The electrical cabinet of our demolition robot has a folded shell that forms its back, top and bottom. Both ends are still open, and this part closes them.

Take the middle of the back's inner face as datum. The shell is 630 mm high outside, its back's outer face lies 3 mm behind the datum, and a door frame closes the front at 220 mm. Cables enter through a split rubber grommet centred 240 mm up and 50 mm forward. It needs an opening 60 mm square with 25 mm corners, and its groove is 3 mm wide. One end takes nine control cables, the other a single stop cable in a grommet of the same size.

The cabinet rides on rubber mounts and must keep out dust and water. We need 240 a year, ideally without left and right versions.

Nothing here needs a fold, since shell and door frame already stiffen the edges. The end is a flat plate of 3.04 mm S235, cut by laser and welded to the shell and frame all round, which also keeps water out. That thickness fills the grommet's groove.

It measures 630 × 223 mm, so it covers the edges of back, top and bottom and butts against the door frame. Laid over the shell's edges, it needs no close fit between them.

The only opening is 60 mm square with 25 mm corners, at the grommet's place. Both grommets have the same size and position, and a flat plate can be turned over, so one part serves both ends.

The model, in build123d:

```python
"""Cabinet end, laid flat: x runs up and y forward from the datum, z through the plate."""

import math
from build123d import *

T3 = 3.04
ORIGIN = (0, 0)
CABINET = (470, 630, 220)
SIGNAL_GROMMET = (240, 50)
ENTRY = (60, 60, 25)


def polar(length, angle, start=ORIGIN):
    return start[0] + length * math.cos(math.radians(angle)), start[1] + length * math.sin(math.radians(angle))


def heading(a, b):
    return math.degrees(math.atan2(b[1] - a[1], b[0] - a[0]))


def outline(corners):
    """A face through sharp corners (x, y), rounded corners (x, y, radius) and lobes."""
    pairs = list(zip(corners, corners[1:] + corners[:1]))
    hand = 1 if sum(a[0] * b[1] - a[1] * b[0] for a, b in pairs) >= 0 else -1
    sides = []
    for a, b in pairs:
        ra, rb = (c[2] if len(c) == 4 else 0 for c in (a, b))
        angle = heading(a, b) + hand * math.degrees(math.asin((ra - rb) / math.dist(a[:2], b[:2])))
        sides.append([polar(ra, angle - 90 * hand, a), polar(rb, angle - 90 * hand, b), angle])
    for corner, before, after in zip(corners, sides[-1:] + sides[:-1], sides):
        if len(corner) == 3:
            back = corner[2] * abs(math.tan(math.radians(after[2] - before[2]) / 2))
            before[1], after[0] = polar(-back, before[2], corner), polar(back, after[2], corner)
    with BuildSketch() as sketch:
        with BuildLine():
            for (start, end, angle), after in zip(sides, sides[1:] + sides[:1]):
                Line(start, end)
                if math.dist(end, after[0]) > 1e-6:
                    TangentArc(end, after[0], tangent=polar(1, angle))
        make_face()
    face = sketch.face()
    return face if face.normal_at().Z > 0 else -face


def oblong(x0, y0, x1, y1, radius=None):
    return outline([(x, y, radius) if radius else (x, y) for x, y in ((x0, y0), (x1, y0), (x1, y1), (x0, y1))])


def panel(width, height, radius=None, centre=ORIGIN):
    return oblong(centre[0] - width / 2, centre[1] - height / 2, centre[0] + width / 2, centre[1] + height / 2, radius)


def pierced(face, *cuts):
    """A face less windows (faces) and rows of holes (diameter, centres)."""
    with BuildSketch() as sketch:
        add(face)
        for cut in cuts:
            if isinstance(cut, tuple):
                with Locations(*cut[1]):
                    Circle(cut[0] / 2, mode=Mode.SUBTRACT)
            else:
                add(cut, mode=Mode.SUBTRACT)
    return sketch.sketch


with BuildPart() as piece:
    extrude(pierced(oblong(-CABINET[1] / 2, -T3, CABINET[1] / 2, CABINET[2]), panel(*ENTRY, SIGNAL_GROMMET)), T3)

result = piece.part
```
